The upper end of our fuse switch is open and shows live copper. Close it, but let heat and arc gas out, away from the handle. It goes on from above and comes off without screws.

x from the middle pole, y from the middle busbar, z from the bar faces:
- Housing end: 210 wide, at y 130 up to z 67 and y 127 from there to z 93. Its floor lies at z 40 to 42.5, its phase walls at x ±33.5. These end at y 129.7, and at y 126.7 in front of z 66. Behind the floor, a cross wall reaches up to y 122.3.
- Contact shroud: front face at z 93, back at z 91, ending at y 87. Latch windows 8.6 wide at x ±44, y 67 to 71.
- Arc chutes: mouths at y 87, 29 wide, up to z 108.8, at x -67, 0, 67. They point at the hand.
- Switch cover: swings in front, back edge at z 96.5.

In front of the floor, the gas of one pole should be kept from the next. 20,000 a year.

Hot gas decides the shape. Three flaps, 2.2 thick, stand 0.2 in front of the chute mouths and close them toward the hand. The gas turns back into its own bay and leaves through the top: 18 slots per pole, each 20 x 2.2. Partitions, 2 thick at the cap and 1 at their lowest edge, carry the phase walls on into the cover and part the poles' gas; in front of the floor, only narrow gaps for the fit remain. They run back to the rear wall at z 2.4: if they started 4 in front of the floor, gas would pass round their back edge. Over the floor they end at y 130.3. In front of z 66.2 they reach down to y 127, because at y 130.3 they would end 3.6 short of the phase walls there. Between z 0 and 39.8 they reach down to y 122.6, just above the cross wall, or gas would pass under them behind the floor. The back itself stays open over 7.7, from the cross wall up to the edge of the rear wall at y 130: there gas can still leave toward the bars and pass round the partitions.

The cap rises to y 169, with a step to 163.5 in front of z 72. The release slots, notches and break lines in the front wall of this step are ten grooves 1 deep, which leaves 1.4 of the wall closed. Cut right through, they would open 79 mm² in all and let hot gas out toward the hand. An apron runs down from the cap, 2.6 thick at the top and 1.8 at its lower edge, where it lies 0.4 behind the shroud's face and so behind the switch cover.

Four ribs, each 13 wide, reach in before and behind the housing's floor, which locates the cover. They do not lengthen the path round the floor's edge, which stays open beside them. Above y 130.3 the front two join the partitions, as a gap of only 0.3 between them would be too little to mould.

Two latches slip under the shroud's face and click into its windows. I mould it in PA6-GF30 V0, drawn along its height; front slides form latches, flaps and grooves.

The part in FreeCAD (millimetres):

```python
"""Top cover."""

from math import radians, tan

import FreeCAD as App
import Part
from FreeCAD import Vector

SIDES = (-1, 1)
DRAFT, WALL, PLAY = 0.6, 2.5, 0.2
HALF, PITCH, MID = 105, 67, 137
POLES = (-PITCH, 0, PITCH)
RIM = 93
END = 130
END_STEP = 127
END_STEP_Z = 67
FLOOR = 40
REAR_Y = 121
VENT = (13, 2.2)
SHROUD_Z = 91
SHROUD_Y = (39.6, 87)
ARC_W = 24.4
CHUTE_Z = 108.8
LATCH_X, LATCH_Y, LATCH_W = 44, 71, 8
TOP_END = (163.5, 169)
END_LEDGE = 72
END_WALL = 2.2
FRONT = 127


def pad(xs, ys, zs, along="z"):
    """A drafted block. Its sizes hold at the first value along z (or y), and it tapers toward the second."""
    if along == "z":
        lying = pad(xs, zs, (-ys[0], -ys[1]), along="y")
        return lying.rotated(Vector(0, 0, 0), Vector(1, 0, 0), 90)
    start, end = ys
    lean = abs(end - start) * tan(radians(DRAFT))
    (x1, x2), (z1, z2) = sorted(xs), sorted(zs)
    low = (x1, x2, z1, z2)
    high = (x1 + lean, x2 - lean, z1 + lean, z2 - lean)
    if end < start:
        start, end, low, high = end, start, high, low
    return Part.makeWedge(low[0], start, low[2], high[2], high[0],
                          low[1], end, low[3], high[3], high[1])


def block(xs, ys, zs):
    return Part.makeBox(xs[1] - xs[0], ys[1] - ys[0], zs[1] - zs[0], Vector(xs[0], ys[0], zs[0]))


def about(middle, width):
    return middle - width / 2, middle + width / 2


def across(corners, xs):
    """A side profile (z, y) extruded from one x to another."""
    points = [Vector(xs[0], y, z) for z, y in corners]
    face = Part.Face(Part.makePolygon(points + points[:1]))
    return face.extrude(Vector(xs[1] - xs[0], 0, 0))


def slot(x, z, length, width):
    """An upright slot face in the XZ plane."""
    r, h = width / 2, length / 2
    a, b = Vector(x - r, 0, z - h + r), Vector(x + r, 0, z - h + r)
    c, d = Vector(x + r, 0, z + h - r), Vector(x - r, 0, z + h - r)
    return Part.Face(Part.Wire([
        Part.Arc(a, Vector(x, 0, z - h), b).toShape(),
        Part.LineSegment(b, c).toShape(),
        Part.Arc(c, Vector(x, 0, z + h), d).toShape(),
        Part.LineSegment(d, a).toShape(),
    ]))


def top_vents():
    """In (x, z)"""
    return [slot(x + 5 * i, FLOOR - 1 + 17 * s, 20, VENT[1])
            for x in POLES for i in range(-4, 5) for s in SIDES]


def partition(x, heights):
    """Carries a phase wall on into the cover, and down behind the housing's floor to its cross wall."""
    ledge, top = heights
    tip = REAR_Y + 1.6
    web = across([(0.1, tip), (FLOOR - 0.3, tip), (FLOOR - PLAY, END + 0.3), (END_STEP_Z - 0.8, END + 0.3),
                  (END_STEP_Z - 0.7, END_STEP), (RIM - 2, END_STEP), (RIM - 2, ledge - 1),
                  (END_LEDGE - 1.5, ledge - 1), (END_LEDGE - 1.5, top - 1), (0.6, top - 1)], (-HALF, HALF))
    return web.common(pad(about(x, 2), (top, REAR_Y), (-MID, MID), along="y"))


def end_cover(heights, apron_x, openings, partitions=()):
    """Stepped cap, apron and latches."""
    ledge, top = heights
    part = pad((-HALF, HALF), (END_STEP, top), (0, RIM), along="y")
    room = pad(about(0, 2 * (HALF - 2.4)), (END_STEP, top - END_WALL), (2.4, RIM - 2.6), along="y")
    room = room.cut(pad((-MID, MID), (top, ledge - END_WALL), (END_LEDGE - 2.4, FRONT), along="y"))
    part = part.cut(room)
    part = part.cut(pad((-MID, MID), (top, ledge), (END_LEDGE, FRONT), along="y"))
    part = part.cut(block((-MID, MID), (END_STEP, END), (-1, END_STEP_Z + PLAY)))
    for x in partitions:
        part = part.fuse(partition(x, heights))
    part = part.fuse(pad((-apron_x, apron_x), (END_STEP, SHROUD_Y[1] + PLAY), (RIM - 2.6, RIM), along="y")).removeSplitter()
    under = SHROUD_Z - 0.1
    latch = across([(under - 2.2, ledge - 1), (under - 1.5, LATCH_Y - 3.6), (under - 0.4, LATCH_Y - 3.6),
                    (under + 1.4, LATCH_Y - 0.8), (under + 1.4, LATCH_Y - 0.1),
                    (under, LATCH_Y - 0.1), (under, ledge - 1)], (-HALF, HALF))
    for s in SIDES:
        sides = pad(about(s * LATCH_X, LATCH_W + 1.2), (ledge, LATCH_Y - 5), (END_LEDGE, FRONT), along="y")
        part = part.fuse(latch.common(sides)).removeSplitter()
    return part.cut([face.translated(Vector(0, top, 0)).extrude(Vector(0, -END_WALL, 0)) for face in openings])


def floor_ribs(top, floor):
    """Two ribs before the housing's floor, between its phase walls, and two behind the floor, outside them"""
    tip = REAR_Y + 2
    lean = (top - END_WALL - END) * tan(radians(DRAFT))
    ribs = []
    for s in SIDES:
        before = (floor + WALL + 0.1 - lean, floor + WALL + 1.7 + lean)
        ribs.append(pad((s * 19, s * (PITCH / 2 - 1.7 + lean)), (top - END_WALL, tip), before, along="y"))
        ribs.append(pad((s * 30, s * PITCH / 2), (top - END_WALL, END + 0.3), before, along="y"))  # joins the partition
        ribs.append(pad((s * 36, s * 49), (top - END_WALL, tip), (floor - 1.7 - lean, floor - 0.1 + lean), along="y"))
    return ribs


def ledge_grooves():
    """Release slots, notches and break lines in the top cover's step; blind, so that no hot gas leaves toward the hand."""
    grooves = []
    for places, size, rise in (((97.5,), (6.5, 1.2), 1.2), ((30,), (10, 2.4), 1.8), ((20, 48, 87), (1, 2.6), 1.7)):
        for x in places:
            for s in SIDES:
                grooves.append(block(about(s * x, size[0]), about(TOP_END[0] + rise, size[1]),
                                     (END_LEDGE - 1, END_LEDGE + 0.3)))
    return grooves


part = end_cover(TOP_END, HALF - 2.5, top_vents(), about(0, PITCH))
for x in POLES:  # flaps shut the arc chutes toward the handle
    part = part.fuse(pad(about(x, ARC_W + 4.6), (SHROUD_Y[1] + PLAY, SHROUD_Y[1] + 2.4), (RIM - 1, CHUTE_Z)))
part = part.fuse(floor_ribs(TOP_END[1], FLOOR)).removeSplitter()
part = part.cut(ledge_grooves())
for s in SIDES:
    part = part.fuse(across([(29, TOP_END[1]), (33, TOP_END[1] + 3), (35, TOP_END[1] + 3), (36, TOP_END[1])],
                            about(s * 26, 1.6)))

result = part.removeSplitter()
Part.show(result)
```
